- Holds one end of an open GT2 toothed belt (2 mm pitch, 6 mm wide) on a carriage, so that it cannot slip under 62 N.
- It lies against the flat side of an upright plate. A separate clamp presses on the belt's smooth back.
- Datum: the plate's top edge and side face. The belt's middle is 12.3 mm below the edge. Its pitch line must stay 2.87 mm off the face, so that it runs straight to its pulley.
- Two M3 screws pass through plate and jaw into threaded inserts in the clamp, 4.5 mm below the edge and 24 mm apart.
- The plate ends 23 mm from the middle between the screws.
- Salt spray and blown sand.
- Two a year.

Friction alone would depend on how hard the clamp is screwed down, so the jaw has grooves for the belt's own teeth.

It is a strip of ASA, 44 mm long and 15.6 mm high, which stays 1 mm inside the plate's end. That length engages about 22 teeth, so 62 N comes to 2.8 N on each. The ridge between two grooves is 0.57 mm wide at its thinnest and 6.6 mm high, which gives 0.75 MPa in shear.

The thickness follows from the belt: its pitch line lies 0.254 mm above the land between its teeth, so the jaw is 2.866 − 0.254 = 2.61 mm thick. The grooves are 0.77 mm deep, for teeth of 0.75 mm. Their flanks are straight, but GT2 teeth are round: 0.5 mm deep, a tooth is 0.93 mm wide. With a floor of 0.46 mm the groove would be only 0.80 mm wide there, and would hold the belt off. The floor of each groove is therefore 0.8 mm wide, which makes it 1.02 mm. The mouth is 1.43 mm wide, which leaves the ridge its 0.57 mm.

It prints on its top edge in 0.15 mm layers. Each layer then draws the whole tooth profile, and only the roofs of the two small screw holes overhang.

The model, in CadQuery:

```python
"""Belt jaw. Lies on the side of the upright plate (TOWER), and takes the teeth of the GT2 belt's end.

The plate's side face is at x = -3.5 and its top edge at z = 75. y = 0 is the middle between the screws.
"""

import math
import cadquery as cq

BELT_PITCH = 2
BELT_W = 6
BELT_LAND = 0.254
JAW_GROOVE = [(-0.714, 0), (-0.4, 0.77), (0.4, 0.77), (0.714, 0)]  # along, deep; its floor is wide enough for round GT2 teeth
SMALL_TEETH = 20
SMALL_R = SMALL_TEETH * BELT_PITCH / math.tau
IDLER_W = 8.6
CLEAR = {2: 2.4, 3: 3.4, 4: 4.5, 5: 5.5, 6: 6.6}
WIDE_WASHER, SHIM = (5.3, 15, 1), (5.1, 7, 0.5)  # both for M5
BEAM_Z = 75
SHELF_TOP = 151.5
SHELF_T = 8
SHELF_UNDER = SHELF_TOP - SHELF_T
LONG_BELT_Z = SHELF_UNDER - WIDE_WASHER[2] - SHIM[2] - IDLER_W / 2
TOWER_T = 7
TOWER_TOP = 75
CLAMP_L = 44
CLAMP_SCREW_PITCH = 24
CLAMP_SCREW_Z = 70.5
CLAMP_PLAY = 0.3
JAW_FACE = BELT_LAND - SMALL_R
JAW_TEETH_H = BELT_W + 2 * CLAMP_PLAY
JAW_FOOT = LONG_BELT_Z - BEAM_Z - JAW_TEETH_H / 2
CLAMP_HOLES = [(side * CLAMP_SCREW_PITCH / 2, CLAMP_SCREW_Z) for side in (-1, 1)]

jaw = cq.Workplane("XY", origin=(JAW_FACE, 0, JAW_FOOT)).box(
    -TOWER_T / 2 - JAW_FACE, CLAMP_L, TOWER_TOP - JAW_FOOT, centered=(False, True, False)
)

grooves = cq.Workplane("XY", origin=(JAW_FACE, 0, JAW_FOOT))
for i in range(CLAMP_L // BELT_PITCH + 1):
    y = i * BELT_PITCH - CLAMP_L / 2
    grooves = grooves.polyline([(deep, y + along) for along, deep in JAW_GROOVE]).close()
jaw = jaw.cut(grooves.extrude(JAW_TEETH_H))

screw_holes = (
    cq.Workplane("YZ", origin=(JAW_FACE, 0, 0))
    .pushPoints(CLAMP_HOLES)
    .circle(CLEAR[3] / 2)
    .extrude(TOWER_T)
)
jaw = jaw.cut(screw_holes)

result = jaw
```
